Upper half of a pneumatic three-jaw gripper, closed below by a valve foot. Heights start at their joint.

- Piston: 94.9 mm diameter, crown at 19.2, with a 32 mm recess down to 10.95 that takes the collar; rises 16.05. Rod: 17.95, sealed. Air: 7 bar.
- Spring between foot and piston: 1,420 N with the piston up, 2,270 N with it down. Its preload travel is 27; the foot's M5 screws reach 29.5 into this part, to wind it up and let it down.
- Jaws at 60, 180, 300°: 32.2 wide, underside at 39.8, 13 stroke, each lifting with 3,510 N.
- Two rails per jaw: 69.5 × 14 × 8, centred at 53, backs 36 apart; M5 screws 34 and 59 from the axis.
- Foot: 94.94 spigot; M5 screws on radius 55.5 at 15, 45, 165, 195, 285, 315°; 4 mm dowel, radius 55, 30°; air risers, radius 53.5, 221 and 259°.
- Robot screws: M10 from below or M8 from above, radius 56, at 0, 120, 240°.
- Side ports: G1/8 at 225 and 255°, height 15.5.
- Position sensor: 6.1 diameter, radius 55.5, 135°.
- Top cover: M3 screws, radius 25, at 0, 120, 240°.
- Yearly: 300.

The part is a pressure cylinder and a precise guide at once. I mill it from 7075 bar after turning the body and bore, then hard anodise it so the piston runs on a hard skin.

The 95 mm bore leaves 3.5 mm beside the M10 threads. At 7 bar the hoop stress there is about 0.7 × 47.5 / 3.5 = 9.5 MPa. A collar hangs from the roof to lengthen the rod guide: 9.5 mm of land, with a ring groove between.

The arms are 62 mm wide. That leaves 13 mm outside each rail's back, 7 mm under the M5 head and 6 mm to sink it. The slots are 32.5 mm wide, so each rail sits 1.75 mm deep in the wall. Half a jaw's lift on that ledge is 1,755 / (1.75 × 69.5) = 14 MPa, and the screws are spared it.

Notches 14 mm wide between the arms let M8 heads in from above.

CAD program (CadQuery, mm):

```python
"""Housing. Its joint with the foot lies at z = 48, so heights here are 48 more than those counted from the joint."""

import cadquery as cq
from math import cos, hypot, radians, sin, tan

BODY_R = 62.5
ARMS = (180, 300, 60)
VALLEYS = (0, 120, 240)
JOINT_Z = 48  # valve module below, housing above
ARM_Z, STEP_Z, TOP_Z = 78, 91.5, 114.5
ARM_END, ARM_W = 80, 62
CORNER_R, VALLEY_R, BLEND_R, ROOT_R, EDGE = 4.5, 12, 20, 2, 0.4
ENTRY = 0.5  # lead-in chamfers
FLUTE_AT, FLUTE_W = 61.25, 12.5  # the groove down the body under each arm
SLOT_W, FLOOR_Z = 32.5, 87.5
BOLT_R, NOTCH_W, NOTCH_Z = 56, 14, 84
TOP_HOLE_AT, SIDE_HOLE_Y, END_HOLE_Z, END_THREAD_Z = 51, 20, 96, 83.5
LABEL_AT, LABEL_Z, LABEL_L, LABEL_H, LABEL_R, FILM = 48.5, 102.2, 46.5, 16.5, 4, 0.5
PORTS, PORT_Z, SPOT_D, SPOT_AT = (225, 255), 63.5, 19, 61  # A and B
PASSAGE_A, PASSAGE_B, PASSAGE_R, PASSAGE_D, CROSS_Z = 221, 259, 53.5, 4, 79
PURGE, PURGE_Z, PURGE_RISE = 104, 86, 6  # purge air, 0.5 bar at most, is all the pressure that the wedge room and the top cover see
KEYHOLE, KEYHOLE_WAY = 135, 150  # the sensor groove: where it lies, and the way its neck faces
KEYHOLE_R, KEYHOLE_D, NECK_W = 55.5, 6.2, 4
TIES, TIE_R, TIE_HEAD_Z, TIE_L = (15, 45, 165, 195, 285, 315), 55.5, 7.5, 70  # module screws, threaded to the head
TIE_GRIP = TIE_HEAD_Z + TIE_L - JOINT_Z  # more than the spring's preload travel, so the screws wind it up and let it down
PIN_AT, PIN_R = 30, 55  # the dowel that clocks the module
G18 = dict(tap=9.73, pitch=0.907)
COVER_AT = 20
COVER_R = 15
COVER_SCREW_R = 25
COVER_PIN_R = 31
THIN_SET = 0.4
THICK_SET = 0.8
RAIL_Z = 101
RAIL_H = 14
RAIL_BACK = 18
RAIL_SCREWS, RAIL_HEAD_Y = (34, 59), 25  # under the label plates
BORE_R = 47.5
ROOF_Z = 83.5
ROOF_CORNER = 1
ROD_D = 18
COLLAR_R, COLLAR_Z = 15, 75  # hangs from the roof: it guides the rod and stops the piston
ROD_RING_Z, ROD_RING_W, ROD_RING_D = 84.25, 2.5, 21.45  # groove for an O-ring 17.5 x 2, squeezed 12.5%
GASKET_R = 50.3
EAR_R = 4.9
UP, DOWN = cq.Vector(0, 0, 1), cq.Vector(0, 0, -1)
POINT = tan(radians(31))  # depth of a 118 degree drill point for each mm of radius


def polar(r, angle, z=0):
    return cq.Vector(r * cos(radians(angle)), r * sin(radians(angle)), z)


def level(z):
    return cq.Workplane("XY", origin=(0, 0, z))


def facing(angle, r, z, side=0):
    """An upright plane at radius r that looks outward; its y points up."""
    return cq.Plane(polar(r, angle, z) + polar(side, angle + 90), polar(1, angle + 90), polar(1, angle))


def flank(arm, side, u, z, y=ARM_W / 2):
    """A plane on the left (1) or right (-1) flank of an arm."""
    return facing(arm + 90 * side, y, z, -side * u)


def spun(piece, angle):
    return piece.rotate((0, 0, 0), (0, 0, 1), angle)


def around(piece, angles):
    """Copies of a piece, turned about z to each of the angles."""
    whole = spun(piece, angles[0])
    for a in angles[1:]:
        whole = whole.union(spun(piece, a))
    return whole


def turned(profile):
    """A solid of revolution about z through (r, z)."""
    return cq.Workplane("XZ").polyline(profile).close().revolve(360, (0, 0, 0), (0, 1, 0))


def hole(at, along, d, depth, **more):
    """One drilled hole; more: tap, tap_depth, pitch, countersink, ream, flat (a flat floor) or through."""
    return dict(at=at, along=along, d=d, depth=depth, **more)


def into(plane, d, depth, **more):
    return hole(plane.origin, -plane.zDir, d, depth, **more)


def drill(body, holes):
    """Cuts the holes from the body."""
    cutters = []
    for h in holes:
        r = h.get("ream", h["d"]) / 2
        mouth = h.get("tap", 2 * r) / 2
        sink = h.get("countersink", 0) / 2
        profile = [(0, 0), (sink, 0), (mouth, sink - mouth)] if sink else [(0, 0), (mouth, 0)]
        if "tap" in h:
            profile += [(mouth, h["tap_depth"]), (r, h["tap_depth"])]
        if h["depth"] > h.get("tap_depth", 0):
            profile.append((r, h["depth"]))
        profile.append((0, h["depth"] + (0 if h.get("flat") or h.get("through") else r * POINT)))
        place = cq.Location(cq.Plane(h["at"], normal=h["along"]))
        cutters.append(turned(profile).val().moved(place))
    return body.cut(cq.Workplane().newObject(cutters))


def off_axis(edge):
    middle = edge.Center()
    return hypot(middle.x, middle.y)


def arms(z, height, with_body=False):
    """The three arms: with round valleys, or blended into the body."""
    star = around(level(z).center(ARM_END / 2, 0).rect(ARM_END, ARM_W).extrude(height), ARMS)
    star = star.edges("|Z").filter(lambda e: off_axis(e) > ARM_END).fillet(CORNER_R)
    if with_body:
        star = star.union(spun(level(z).circle(BODY_R).extrude(height), ARMS[0]))
    return star.edges("|Z").filter(lambda e: off_axis(e) < BODY_R + 1).fillet(BLEND_R if with_body else VALLEY_R)


def arm_slots(width, z, height):
    length = ARM_END + 1
    return around(level(z).center(length / 2, 0).rect(length, width).extrude(height), ARMS)


def gasket_seat():
    """A ring round the bore with an ear at each air passage."""
    ring = spun(level(JOINT_Z).circle(GASKET_R).extrude(THICK_SET), PASSAGE_A)
    # Drawn on the far side, so that the seam of each ear lies inside the ring
    ear = level(JOINT_Z).center(-PASSAGE_R, 0).circle(EAR_R).extrude(THICK_SET)
    return ring.union(around(ear, (PASSAGE_A + 180, PASSAGE_B + 180))).edges("|Z").fillet(2)


def open_slots(angles, r, width, z, height):
    """Round-ended slots from radius r out through the body's side."""
    length = BODY_R + width - r
    return around(level(z).center(r + length / 2, 0).slot2D(length + width, width).extrude(height), angles)


SEAT_Z = TOP_Z - THIN_SET
FLANKS = [(arm, side) for arm in ARMS for side in (1, -1)]
PURGE_WAY = polar(-cos(radians(PURGE_RISE)), PURGE, sin(radians(PURGE_RISE)))
PURGE_MOUTH = polar(BODY_R, PURGE, PURGE_Z) - PURGE_WAY * 0.6
HOUSING_HOLES = dict(
    top=[hole(polar(COVER_SCREW_R, a, SEAT_Z), DOWN, 2.5, 8.5, tap=3, tap_depth=7) for a in VALLEYS]
    + [hole(polar(COVER_PIN_R, a, SEAT_Z), DOWN, 2.9, 6, ream=3) for a in VALLEYS[1:]]  # for attachments
    + [hole(flank(*f, TOP_HOLE_AT, TOP_Z, SIDE_HOLE_Y).origin, DOWN, 2.5, 5.5, tap=3, tap_depth=4.5, countersink=4.4) for f in FLANKS],
    under=[hole(polar(BOLT_R, a, JOINT_Z), UP, 8.5, NOTCH_Z - JOINT_Z + 1, tap=10, tap_depth=18, through=True) for a in VALLEYS]
    + [hole(polar(TIE_R, a, JOINT_Z), UP, 4.2, TIE_GRIP + 2.6, tap=5, tap_depth=TIE_GRIP + 1.3, countersink=5.6) for a in TIES]
    + [hole(polar(PIN_R, PIN_AT, JOINT_Z), UP, 4.1, 5.2, countersink=4.8)]
    + [hole(polar(PASSAGE_R, a, JOINT_Z), UP, PASSAGE_D, z - JOINT_Z) for a, z in ((PASSAGE_A, CROSS_Z - 0.5), (PASSAGE_B, PORT_Z))]
    + [hole(polar(KEYHOLE_R, KEYHOLE, JOINT_Z), UP, KEYHOLE_D, STEP_Z - JOINT_Z + 1, through=True, countersink=KEYHOLE_D + 0.6)],
    flanks=[into(flank(*f, u, RAIL_Z), 9.5, ARM_W / 2 - RAIL_HEAD_Y, flat=True) for f in FLANKS for u in RAIL_SCREWS]
    + [into(flank(*f, u, RAIL_Z), 5.5, ARM_W / 2 - RAIL_BACK + 0.5, through=True) for f in FLANKS for u in RAIL_SCREWS],
    ports=[into(facing(a, BODY_R, PORT_Z), SPOT_D, BODY_R - SPOT_AT, flat=True) for a in PORTS]
    + [into(facing(a, SPOT_AT, PORT_Z), 8.8, 9, tap_depth=5.5, **G18) for a in PORTS],
    jig=[into(facing(a, ARM_END, END_HOLE_Z, y), 2.5, 7, tap=3, tap_depth=6) for a in ARMS for y in (SIDE_HOLE_Y, -SIDE_HOLE_Y)]
    + [into(facing(a, ARM_END, END_THREAD_Z), 4.2, 10, tap=5, tap_depth=8, countersink=6) for a in ARMS]
    + [into(facing(PASSAGE_A, BODY_R, CROSS_Z), 4.2, 8.5, tap=5, tap_depth=6.5), into(facing(PASSAGE_A, BODY_R, CROSS_Z), 3.5, 16)]
    + [hole(PURGE_MOUTH, PURGE_WAY, 4.2, 10, tap=5, tap_depth=8), hole(PURGE_MOUTH, PURGE_WAY, 4.2, 42)],
)
BORE_PROFILE = [(BORE_R + ENTRY, JOINT_Z + THICK_SET), (BORE_R, JOINT_Z + THICK_SET + 1.5), (BORE_R, ROOF_Z - ROOF_CORNER), (BORE_R - ROOF_CORNER, ROOF_Z)]


def valleys():
    """The room between the arms above the step; its floor runs into their flanks with a radius."""
    height = TOP_Z - STEP_Z
    room = level(STEP_Z).circle(2 * ARM_END).extrude(height).cut(arms(STEP_Z, height))
    return room.faces("<Z").edges().filter(lambda e: e.Length() < ARM_END).fillet(ROOT_R)


housing = spun(level(JOINT_Z).circle(BODY_R).extrude(ARM_Z - JOINT_Z), ARMS[0])
housing = housing.cut(open_slots(ARMS, FLUTE_AT, FLUTE_W, JOINT_Z, ARM_Z - JOINT_Z))
housing = housing.union(arms(ARM_Z, TOP_Z - ARM_Z, with_body=True))
housing = housing.cut(valleys())
housing = housing.faces(">Z").edges().chamfer(EDGE)

# Jaw slots, rail seats, screw notches and the seat of the cover seal
housing = housing.cut(arm_slots(SLOT_W, FLOOR_Z, TOP_Z - FLOOR_Z))
mouth = (  # flared mouths lead the seals' lips in
    level(FLOOR_Z)
    .polyline([
        (ARM_END - ENTRY, -SLOT_W / 2),
        (ARM_END + ENTRY, -SLOT_W / 2 - 2 * ENTRY),
        (ARM_END + ENTRY, SLOT_W / 2 + 2 * ENTRY),
        (ARM_END - ENTRY, SLOT_W / 2),
    ])
    .close()
    .extrude(TOP_Z - FLOOR_Z)
)
housing = housing.cut(around(mouth, ARMS))
housing = housing.cut(arm_slots(2 * RAIL_BACK, RAIL_Z - RAIL_H / 2, RAIL_H))
housing = housing.cut(open_slots(VALLEYS, BOLT_R, NOTCH_W, NOTCH_Z, STEP_Z - NOTCH_Z))
housing = housing.cut(level(SEAT_Z).polygon(3, 2 * COVER_AT).offset2D(COVER_R - 0.4).extrude(THIN_SET))

# Cylinder bore, rod guide with its ring groove, gasket seat
rod, low, high = ROD_D / 2, ROD_RING_Z - ROD_RING_W / 2, ROD_RING_Z + ROD_RING_W / 2
housing = housing.cut(turned([
    (0, JOINT_Z), (BORE_R + ENTRY, JOINT_Z), *BORE_PROFILE, (COLLAR_R, ROOF_Z), (COLLAR_R, COLLAR_Z), (rod + ENTRY, COLLAR_Z), (rod, COLLAR_Z + ENTRY),
    (rod, low), (ROD_RING_D / 2, low), (ROD_RING_D / 2, high), (rod, high), (rod, FLOOR_Z), (0, FLOOR_Z),
]))
housing = housing.cut(gasket_seat())

# Label recesses and the neck of the sensor groove
label = cq.Sketch().rect(LABEL_L, LABEL_H).vertices().fillet(LABEL_R)
for f in FLANKS:
    housing = housing.cut(cq.Workplane(flank(*f, LABEL_AT, LABEL_Z)).placeSketch(label).extrude(-FILM))
neck = cq.Workplane(cq.Plane(polar(KEYHOLE_R, KEYHOLE, JOINT_Z), polar(1, KEYHOLE_WAY), UP))
housing = housing.cut(neck.box(10, NECK_W, STEP_Z - JOINT_Z, centered=(False, True, False)))
for holes in HOUSING_HOLES.values():
    housing = drill(housing, holes)

result = housing
```
